A swinging track arm has a plate on either side of its wheels. This is the one nearer the vehicle. Origin at the sprocket's axis, x toward the arm's tip.

- Track: its inner face runs at 68.5 mm radius round the origin and 55.8 mm round the idler at x = 159.5. A step edge can push the track inward by several millimetres; it must not land on the plate.
- A plastic bush, 72 mm outside, sits in the plate round the turning hub.
- The idler's axle ends in an M5 thread and must shift 4 mm either way along x to tension the track.
- Two track guides have M4 threads at (59.3, +/-51.2) and (116.1, +/-46.6).
- Room across the arm: 3 mm.
- The tip carries 211 N, shared with the other plate, which alone is fixed to the shaft.
- Keep it light. Four a year, dry use.

With 3 mm of room and all features in one plane, this is a laser-cut plate of 3 mm 5052-H32, tumbled and painted.

Its outline follows the track 7 mm inside the track's inner face: radii of 61.5 and 48.8 mm joined by straight edges. A step can then push the track in without trapping it on the plate's edge. The guide holes still keep 3.5 mm of metal outside them.

The bush gets a 72.2 mm hole. At the tip a 5.5 mm slot with 8 mm between its end centres gives the idler its 4 mm either way. Four 4.5 mm holes take the guides' screws, which tie this plate to the other one.

Between bush and idler, where no piece is fixed, a 70 mm window saves 31 g. It leaves 17 mm of metal to the bush's hole.

The part in FreeCAD (millimetres):

```python
"""Inner flipper plate."""

import FreeCAD as App
import Part
from FreeCAD import Vector
from math import asin, atan2, cos, degrees, pi, sin

TRACK_PITCH, TRACK_TEETH, SPROCKET_TEETH, IDLER_TEETH = 20, 36, 22, 18
TRACK_LAND = 1.5
TRACK_TOOTH_R = 4
CHEEK_T = 3
CHEEK_PLAY = 7
TENSION_SLOT = 8
GUIDE_AT, GUIDE_PITCH = 88, 57
GUIDE_SUNK = 8.5
GUIDE_PLAY = 0.3
BUSH_D = 72
CHEEK_WINDOW = 70
CLEAR = {3: 3.4, 4: 4.5, 5: 5.5, 6: 6.6}

Z = Vector(0, 0, 1)


class Loop:
    """The pitch line of a toothed belt: the large wheel at the origin, the small one at x = span."""

    def __init__(self, pitch, teeth, large, small):
        self.r1, self.r2 = large * pitch / (2 * pi), small * pitch / (2 * pi)
        self.span = pitch * teeth / 2
        for _ in range(6):
            self.lean = asin((self.r1 - self.r2) / self.span)
            run = pitch * teeth / 2 - self.r1 * (pi / 2 + self.lean) - self.r2 * (pi / 2 - self.lean)
            self.span = run / cos(self.lean)

    def outline(self, offset):
        return hull([(Vector(0, 0, 0), self.r1 + offset), (Vector(self.span, 0, 0), self.r2 + offset)])


def hull(circles):
    """The face inside a band drawn anticlockwise round circles (centre, radius)."""
    normals = []  # as angles from x
    for (a, ra), (b, rb) in zip(circles, circles[1:] + circles[:1]):
        step = b - a
        normals.append(atan2(step.y, step.x) + asin((ra - rb) / step.Length) - pi / 2)
    edges = []
    for k, (centre, r) in enumerate(circles):
        after, r_after = circles[(k + 1) % len(circles)]
        normal = Vector(cos(normals[k]), sin(normals[k]), 0)
        edges.append(Part.ArcOfCircle(Part.Circle(centre, Z, r), normals[k - 1], normals[k]).toShape())
        edges.append(Part.LineSegment(centre + normal * r, after + normal * r_after).toShape())
    return Part.Face(Part.Wire(edges))


TRACK = Loop(TRACK_PITCH, TRACK_TEETH, SPROCKET_TEETH, IDLER_TEETH)
GUIDE_OFFSET = TRACK.r1 - TRACK_LAND - TRACK_TOOTH_R - GUIDE_PLAY - GUIDE_SUNK
GUIDES = [
    App.Placement(Vector(0, 0, 0), App.Rotation(Z, -hand * degrees(TRACK.lean)))
    * App.Placement(Vector(GUIDE_AT - GUIDE_OFFSET * TRACK.lean, hand * GUIDE_OFFSET, 0), App.Rotation(Z, 90 - 90 * hand))
    for hand in (1, -1)
]
GUIDE_SCREWS = [guide.multVec(Vector(way * GUIDE_PITCH / 2, 0, 0)) for guide in GUIDES for way in (-1, 1)]
centre_hole = BUSH_D + 0.2
window = CHEEK_WINDOW

outline = TRACK.outline(-TRACK_LAND - CHEEK_PLAY)
plate = outline.extrude(Vector(0, 0, CHEEK_T))

# the idler slides here to tension the track
slot = hull([(Vector(TRACK.span + way * TENSION_SLOT / 2, 0, 0), CLEAR[5] / 2) for way in (-1, 1)])

holes = [
    Part.makeCylinder(centre_hole / 2, CHEEK_T),
    slot.extrude(Vector(0, 0, CHEEK_T)),
    Part.makeCylinder(window / 2, CHEEK_T, Vector(GUIDE_AT, 0, 0)),
]
holes += [Part.makeCylinder(CLEAR[4] / 2, CHEEK_T, at) for at in GUIDE_SCREWS]

result = plate.cut(holes)
Part.show(result)
```
